- Sets an engine's intake lift by shifting the pivots of three rockers.
- Distances run rearward from the centre of the front bearing. Bearings: 18 mm split bores at 0, 108, 216 and 324 mm.
- Rockers: 27 mm bores, 28 mm long, centred at 69, 177 and 285 mm. Their centres lie 3.2 mm above the bearing axis at low lift and swing 70° about it, clockwise seen from the rear, to full lift.
- Links cross at 84 to 96, 192 to 204 and 300 to 312 mm and leave room for 20 mm diameter there.
- Endways location and both end stops: a groove from 338 to 344.5 mm, with its floor 16.5 mm below the axis.
- Actuator lever: two M6 screws, 26 mm apart, in a rear face at 379 mm.
- One rocker pushes with up to 5.3 kN; the bearing behind it takes 3.8 kN. Torque 24 N m.
- Oiled, up to 130 °C; 50,000 a year.

The rockers slide on from the front, so everything ahead of the rear collar must pass a 27 mm bore. The 3.2 mm eccentrics, 26.96 mm in diameter, do so along with the 17.94 mm journals.

All three eccentrics point the same way, so one forging parting plane holds them. I forge the shaft in 42CrMo4, machine it, induction harden it and grind only the journals, pivots and collar. Sloping shoulders let it leave the dies.

Where the links cross, the shaft necks to 17.4 mm. The nearest loaded neck is 25 mm from its bearing: 3.8 kN × 25 mm = 95 N m, or 184 MPa in bending. Torsion adds 23 MPa.

The 36 mm collar, 6.4 mm wide, runs in the groove and locates the shaft. The ends of an arc cut in its rim meet the groove's floor 70 degrees apart, so the stops need no extra piece. A forged block at the rear takes the lever's screws. Forged to 379 mm and left so, its rear face would keep 5° of draft to either side and fall 1.1 mm short at the screws, and the lever would rock on the ridge between them. The shaft's 10 mm tip, forged 4.5 mm proud of 379 mm, would also hold a flat lever off. So the block is forged 3.5 mm longer at the rear, and its face and the tip are milled flat together at 379 mm. Even at the block's ends, where the draft takes 1.8 mm, that leaves 1.7 mm to mill.

The part in FreeCAD (millimetres):

```python
"""Control shaft. Drawn at low lift, with the eccentrics upward.

The front bearing's centre is at y = 144, and the rear lies toward -y.
"""

import FreeCAD as App
import Part
from FreeCAD import Vector
from math import acos, cos, degrees, radians, sin, tan

PITCH = 108
CYLINDERS = (PITCH, 0, -PITCH)
PLAY, SPLIT_PLAY = 0.04, 0.06  # running clearance in a whole bore, and in a split bearing
CONTROL_THROW = 3.2
CONTROL_RANGE = 70
PIVOT_D = 27
CONTROL_D = 18
PIVOT_ENDS = (-45, -19)
CAPS = [36 + n * PITCH for n in (1, 0, -1, -2)]
CONTROL_COLLAR, CONTROL_COLLAR_D, CONTROL_ENDS, NECK_R = (-200.4, -194), 36, (-238.5, 151), 8.7
BLOCK_Y, BLOCK_W, LEVER_SCREWS = -226, 18, (-13, 13)
LEVER_STOCK = 3.5  # forged on the block's rear, and milled off to seat the lever
STOP_DEPTH, STOP_R = 16.5, 15.5  # the ends of a relief in the collar meet the floor of its groove
ROOT_R = 4

AXIS = Vector(0, 1, 0)


def rod(d, y0, y1, x=0, z=0):
    """A cylinder along the shafts."""
    return Part.makeCylinder(d / 2, y1 - y0, Vector(x, y0, z), AXIS)


def control_rear():
    """The turned rear end of the control shaft, with its collar and rear bearing."""
    journal, collar = (CONTROL_D - SPLIT_PLAY) / 2, CONTROL_COLLAR_D / 2
    y0, y1 = CONTROL_COLLAR
    rear = [
        Vector(0, CONTROL_ENDS[0] - 1, 0),
        Vector(5, CONTROL_ENDS[0] + 0.5, 0),
        Vector(5.6, -233, 0),
        Vector(9.5, -220, 0),
        Vector(9.5, -207, 0),
        Vector(journal, -206, 0),
        Vector(journal, y0 - ROOT_R, 0),
    ]
    rim = [
        Vector(journal + ROOT_R, y0, 0),
        Vector(collar, y0, 0),
        Vector(collar, y1, 0),
        Vector(journal + ROOT_R, y1, 0),
    ]
    front = [
        Vector(journal, y1 + ROOT_R, 0),
        Vector(journal, CAPS[3] + 12, 0),
        Vector(NECK_R, CAPS[3] + 12.5, 0),
        Vector(0, CAPS[3] + 12.5, 0),
        rear[0],
    ]
    root = ROOT_R * (1 - cos(radians(45)))
    edges = Part.makePolygon(rear).Edges
    edges.append(Part.Arc(rear[-1], Vector(journal + root, y0 - root, 0), rim[0]).toShape())
    edges += Part.makePolygon(rim).Edges
    edges.append(Part.Arc(rim[-1], Vector(journal + root, y1 + root, 0), front[0]).toShape())
    edges += Part.makePolygon(front).Edges
    return Part.Face(Part.Wire(edges)).revolve(Vector(0, 0, 0), AXIS, 360)


def block_section(x, inset=0):
    """The outline of the lever's block at x, drawn in by its draft."""
    middle, radius = BLOCK_Y - LEVER_STOCK / 2, 4 - inset
    y, z = (BLOCK_W + LEVER_STOCK) / 2 - 4, 24 / 2 - 4
    arcs = []
    for start, cy, cz in ((0, y, z), (90, -y, z), (180, -y, -z), (270, y, -z)):
        points = [
            Vector(x, middle + cy + radius * cos(radians(a)), cz + radius * sin(radians(a)))
            for a in (start, start + 45, start + 90)
        ]
        arcs.append(Part.Arc(*points))
    edges = []
    for arc, following in zip(arcs, arcs[1:] + arcs[:1]):
        edges += [arc.toShape(), Part.LineSegment(arc.EndPoint, following.StartPoint).toShape()]
    return Part.Wire(edges)


def control_forging():
    """The control shaft: ahead of its rear bearing it is lofted through rows of (y, radius, height of the axis)."""
    journal, pivot, up = (CONTROL_D - SPLIT_PLAY) / 2, (PIVOT_D - PLAY) / 2, CONTROL_THROW
    rows = [(CAPS[3] + 12.5, NECK_R, 0)]
    for y, cap in zip(reversed(CYLINDERS), reversed(CAPS[:3])):
        rows += [(y - 47, NECK_R, 0), (y + PIVOT_ENDS[0], pivot, up), (y + PIVOT_ENDS[1], pivot, up), (y - 18.3, 13, up)]
        rows += [(y + 9, 13, up)] if y >= 0 else [(y - 7, 13, up), (y - 4, 10.3, 1.5), (y + 14, 10.3, 1.5)]
        rows += [(y + 19, NECK_R, 0), (cap - 13.5, NECK_R, 0), (cap - 13, journal, 0)]
        rows += [(cap + 12, journal, 0), (cap + 12.5, NECK_R, 0)] if cap < CAPS[0] else [(CONTROL_ENDS[1], journal, 0)]
    sections = [Part.Wire(Part.makeCircle(radius, Vector(0, y, z), AXIS)) for y, radius, z in rows]
    shaft = Part.makeLoft(sections, True, True)

    for y in CYLINDERS[:2]:  # the trimmed flash
        shaft = shaft.fuse(rod(3, y - 15, y + 8, 0, up + 11.85))
    shaft = shaft.fuse(rod(3, -PITCH - 3, -PITCH + 13, 0, 10.65))

    tip = Part.makeCone(journal, 0, 3, Vector(0, CONTROL_ENDS[1], 0), AXIS)
    shaft = shaft.fuse(tip).fuse(control_rear())

    # the block that takes the actuator's lever
    inset = 21 * tan(radians(5))
    block = Part.makeLoft([block_section(-21, inset), block_section(0), block_section(21, inset)], True, True)
    return shaft.fuse(block)


def stop_relief():
    """The arc that the relief in the control shaft's collar follows: radius, first angle and sweep."""
    rim, path = CONTROL_COLLAR_D / 2, STOP_R + ROOT_R
    half = CONTROL_RANGE / 2 + degrees(acos(STOP_DEPTH / rim) - acos((rim ** 2 + path ** 2 - ROOT_R ** 2) / (2 * rim * path)))
    return path, CONTROL_RANGE / 2 - 90 - half, 2 * half


def polar(radius, angle):
    """The point at a radius and an angle in degrees."""
    return Vector(radius * cos(radians(angle)), 0, radius * sin(radians(angle)))


path, first, sweep = stop_relief()
inner, outer = path - ROOT_R, path + ROOT_R
middle, last = first + sweep / 2, first + sweep
outline = Part.Wire([
    Part.Arc(polar(inner, first), polar(inner, middle), polar(inner, last)).toShape(),
    Part.Arc(polar(inner, last), polar(path, last) + polar(ROOT_R, last + 90), polar(outer, last)).toShape(),
    Part.Arc(polar(outer, last), polar(outer, middle), polar(outer, first)).toShape(),
    Part.Arc(polar(outer, first), polar(path, first) + polar(ROOT_R, first - 90), polar(inner, first)).toShape(),
])
outline.translate(Vector(0, CONTROL_COLLAR[1], 0))
relief = Part.Face(outline).extrude(Vector(0, CONTROL_COLLAR[0] - CONTROL_COLLAR[1], 0))

# the lever's seat: the block's rear face and the shaft's tip, milled flat together
milling = Part.makeBox(50, 10, 30, Vector(-25, BLOCK_Y - BLOCK_W / 2 - 10, -15))

result = control_forging().cut(relief).cut(milling)

# blind tapped holes, drilled 3 mm past their threads
seat = BLOCK_Y - BLOCK_W / 2
for x in LEVER_SCREWS:
    thread = rod(6, seat - 1, seat + 10, x)
    drilling = rod(5, seat - 1, seat + 10 + 3, x)
    result = result.cut(thread).cut(drilling)

Part.show(result)
```
